A servo motor on a hosed-down packing robot needs an enclosure that keeps water out to IP67 and lets its heat escape without an air opening. The motor's axis is level and square to a machined face on the gear case. From that face the motor stands out 184 mm: 144 mm of a 114 mm square body with bevelled corners, then a 92 mm round end. Measured from the motor's axis, the face is 180 mm wide and runs from 78 mm above to 99 mm below. It has four M8 threads, 16 mm deep, at (±71, 62) and (±25, -85), and an opening 150 mm wide and 130 mm high, centred on the axis and with its corners bevelled by 30 mm each way, that must lie inside the seal. Surroundings are 5 to 50 °C; 1200 are needed a year.

The enclosure carries no load, but it must be tight and pass heat. I sand cast it in A356: aluminium conducts well, and one closed shell has a single joint to seal. The hood is eight-sided, 166 × 144 mm at its foot, and follows the motor's bevelled corners. It stands 210 mm tall, which leaves 21.5 mm beyond the motor's end. Walls are 4.5 mm with 1.5° of draft, so the pattern draws.

The flange is 8 mm thick. A groove 3.4 mm wide and 1.95 mm deep in its face takes a 2.5 mm O-ring cord around the opening, inside all four screws, so their holes need no seals. Two round bosses and one shared lug thicken the flange to 20 mm under the screw heads. Face, groove, holes and screw seats are machined; the outside is painted.

CAD program (CadQuery, mm):

```python
"""Motor cover, drawn where it sits on the robot: x runs outward, y up and z along the motor's axis.

That axis stands at MOTOR, about (309.5, -84.9), which the gear sizes below work out. The joint face is z = 50, and the hood runs from it toward -z.
"""

import math
import cadquery as cq


def polar(r, angle, centre=(0, 0)):
    return centre[0] + r * math.cos(math.radians(angle)), centre[1] + r * math.sin(math.radians(angle))


def pitch_radius(module, teeth):
    return module * teeth / 2


CLEAR = {3: 3.4, 4: 4.5, 5: 5.5, 6: 6.6, 8: 9, 10: 11, 16: 17.5}
DRAFT = math.tan(math.radians(1.5))
GROOVE_WIDTH = 3.4
GROOVE_DEPTH = 1.95
BLEND = 3  # inside corners of castings
SPOT = 2.5  # depth of spot faces in castings
SHOULDER = (350, -265)  # the gear case's output shaft: out from the robot's centre line, down from its mounting pads
MOTOR_PINION = (1.25, 15)
MID_WHEEL = (1.25, 113)
MID_PINION = (2, 18)
OUT_WHEEL = (2, 90)
CASE_LEAN = 112  # degrees from x: the way from the gear case's output shaft to its intermediate shaft
MID = polar(pitch_radius(*MID_PINION) + pitch_radius(*OUT_WHEEL), CASE_LEAN, SHOULDER)
MOTOR = polar(pitch_radius(*MOTOR_PINION) + pitch_radius(*MID_WHEEL), 90, MID)
MOTOR_COVER_FACE, MOTOR_COVER_END = 50, -160
MOTOR_COVER_SCREWS = [(MOTOR[0] + x, MOTOR[1] + y) for x, y in ((-71, 62), (71, 62), (-25, -85), (25, -85))]
MOTOR_FLANGE = [(90, 78, 10), (-90, 78, 10), (-90, -34, 20), (-52, -78, 10), (-36, -99, 14), (36, -99, 14), (52, -78, 10), (90, -34, 20)]
MOTOR_HOOD = (83, 72, 117)
MOTOR_COVER_WALL, MOTOR_COVER_RIM, MOTOR_COVER_SEAT = 4.5, 42, 30


def corners_of(points, inset=0):
    """The corners (x, y, radius) of an anticlockwise outline, moved inward."""
    out = []
    for before, here, after in zip(points[-1:] + points[:-1], points, points[1:] + points[:1]):
        p = cq.Vector(*here[:2])
        a, b = (p - cq.Vector(*before[:2])).normalized(), (cq.Vector(*after[:2]) - p).normalized()
        p += cq.Vector(-a.y - b.y, a.x + b.x) * (inset / (1 + a.dot(b)))
        out.append((p.x, p.y, max(here[2] - math.copysign(1, a.cross(b).z) * inset, 2)))
    return out


def rounded(points, z, inset=0):
    """The outline about the motor's axis, at height z."""
    points = corners_of(points, inset)
    arcs = []
    for before, (x, y, r), after in zip(points[-1:] + points[:-1], points, points[1:] + points[:1]):
        p = cq.Vector(x, y)
        a, b = (cq.Vector(*before[:2]) - p).normalized(), (cq.Vector(*after[:2]) - p).normalized()
        half = math.acos(a.dot(b)) / 2
        ends = p + a * (r / math.tan(half)), p + (a + b).normalized() * (r / math.sin(half) - r), p + b * (r / math.tan(half))
        arcs.append([(v.x, v.y) for v in ends])
    outline = cq.Workplane("XY", origin=(*MOTOR, z)).moveTo(*arcs[-1][2])
    for start, middle, end in arcs:
        outline = outline.lineTo(*start).threePointArc(middle, end)
    return outline.close()


def rectangle(x0, x1, y0, y1, r):
    return [(x1, y1, r), (x0, y1, r), (x0, y0, r), (x1, y0, r)]


def octagon(x, y, cut, r):
    quarter = [(x, cut - x), (cut - y, y)]
    half = quarter + [(-a, b) for a, b in quarter[::-1]]
    return [(a, b, r) for a, b in half + [(-a, -b) for a, b in half]]


def loft(low, high):
    return cq.Workplane(obj=cq.Solid.makeLoft([low.val(), high.val()], True))


def post(spot, r, z0, z1, slope=2 * DRAFT):
    """A boss of radius r at its free end z1, which widens up toward z0."""
    return cq.Solid.makeCone(r, r + slope * (z0 - z1), z0 - z1, cq.Vector(*spot, z1))


def motor_hood(z, inset):
    return rounded(octagon(*MOTOR_HOOD, 22), z, inset)


def motor_groove(inset):
    """An O-ring's groove, sunk from the joint face."""
    outer = motor_hood(MOTOR_COVER_FACE, inset - GROOVE_WIDTH / 2).extrude(-GROOVE_DEPTH)
    return outer.cut(motor_hood(MOTOR_COVER_FACE, inset + GROOVE_WIDTH / 2).extrude(-GROOVE_DEPTH))


MOTOR_COVER_TAPER = DRAFT * (MOTOR_COVER_RIM - MOTOR_COVER_END)


def motor_cover_skin():
    cover = loft(motor_hood(MOTOR_COVER_END, MOTOR_COVER_TAPER), motor_hood(MOTOR_COVER_RIM + 1, 0)).edges("<Z").fillet(15)
    cover = cover.union(loft(rounded(MOTOR_FLANGE, MOTOR_COVER_RIM, 0.3), rounded(MOTOR_FLANGE, MOTOR_COVER_FACE)))

    # the corner where the hood meets the flange
    x, y = MOTOR_HOOD[0] + 1, MOTOR_HOOD[1] + 1
    corner = cq.selectors.BoxSelector(
        (MOTOR[0] - x, MOTOR[1] - y, MOTOR_COVER_RIM - 0.5),
        (MOTOR[0] + x, MOTOR[1] + y, MOTOR_COVER_RIM + 0.5),
        boundingbox=True,
    )
    cover = cover.edges(corner).fillet(BLEND)

    for spot in MOTOR_COVER_SCREWS[:2]:
        cover = cover.union(post(spot, 14, MOTOR_COVER_RIM + 1, MOTOR_COVER_SEAT - SPOT))
    lug = rectangle(-38, 38, -98, -60, 13)
    return cover.union(loft(rounded(lug, MOTOR_COVER_SEAT - SPOT, 1), rounded(lug, MOTOR_COVER_RIM + 1, 0.5)))


def motor_cover_room():
    room = loft(
        motor_hood(MOTOR_COVER_END + MOTOR_COVER_WALL, MOTOR_COVER_WALL + MOTOR_COVER_TAPER),
        motor_hood(MOTOR_COVER_FACE, MOTOR_COVER_WALL - 0.2),
    )
    return room.edges("<Z").fillet(15 - MOTOR_COVER_WALL)


def make_motor_cover():
    seats = cq.Workplane("XY", origin=(0, 0, MOTOR_COVER_SEAT)).pushPoints(MOTOR_COVER_SCREWS)
    return (
        motor_cover_skin()
        .cut(motor_cover_room())
        .cut(motor_groove(0.5))
        .cut(seats.circle(CLEAR[8] / 2).extrude(MOTOR_COVER_FACE - MOTOR_COVER_SEAT))
        .cut(seats.circle(18 / 2).extrude(-SPOT))
    )


result = make_motor_cover()
```
